The 3.2 MHz input of a match network enters through a jack above a grounded deck, but its capacitor hangs below. This part carries the power down: 5 kW at 50 Ω, so 10 A and 0.7 kV peak.

Heights count from the jack's axis, which is horizontal. The jack ends in a 4 mm plug with a spring band, and its tip goes 6 mm past the part's centre line. From the axis down to the deck at 50 mm, the part runs in a grounded 18 mm bore, which should stay near 50 Ω. A PTFE bush, bored to suit, centres it just above the deck, and the deck's own hole is 18 mm too. A copper strap 0.8 mm thick meets it from below, 192 mm down. A circuit board lies 12 mm above the axis.

The part goes in from below. The jack is plugged in first and the strap joint tightened afterwards, with no twist on the plug. Quantity: 400 a year.

A straight rod of 8 mm copper, turned to 197 mm and silvered, connects jack and strap. In the 18 mm bore, 8 mm gives 60 x ln(18/8) = 49 Ω, and 5 mm of air all round where 0.7 kV needs less than 1 mm. One diameter throughout lets the rod slide up through the bush.

A 4 mm cross hole, 192 mm above the lower end, receives the jack's plug. It goes right through, since the plug's tip passes the centre by 6 mm. A countersink 6.5 mm wide on the front guides the spring band in. The rod ends 5 mm above this hole's axis, which leaves 7 mm to the board.

The lower end has an M4 thread, 10 mm deep, for the strap's screw. Tightening it would turn the rod and bend the plug, so a 3 mm cross hole 18 mm from that end takes a tommy bar. It lies below the deck, within reach, and clear of the thread.

CAD program (CadQuery, mm):

```python
"""LF feed rod.

z = 0 is the rod's lower end, 192 mm below the jack's axis.
DECK_Z, JACK_Z, FEED_TOP and LF_STRAP_Z count from the underside of the whole unit instead.
"""

import cadquery as cq

DECK_Z = 325
JACK_Z = 377
FEED_D = 8
FEED_TOP = JACK_Z + 5
FEED_PIN = 4
FEED_TAP = 10
FEED_LEAD_IN, TOMMY_D, TOMMY_Z = 6.5, 3, 18  # a tommy bar holds the rod while its screw is tightened
BIG_CAP = (73, 140)
STRAP_T = 0.8
LF_STRAP_Z = DECK_Z - BIG_CAP[1] - STRAP_T

strap_z = LF_STRAP_Z

length = FEED_TOP - strap_z - STRAP_T
rod = (
    cq.Workplane("XY")
    .circle(FEED_D / 2)
    .extrude(length)
    .faces("<Z")
    .workplane()
    .hole(4, FEED_TAP)
    .copyWorkplane(cq.Workplane("XZ", origin=(0, -FEED_D / 2, length - FEED_TOP + JACK_Z)))
    .cskHole(FEED_PIN, FEED_LEAD_IN, 90)
    .copyWorkplane(cq.Workplane("XZ", origin=(0, -FEED_D / 2, TOMMY_Z)))
    .hole(TOMMY_D)
)

result = rod
```
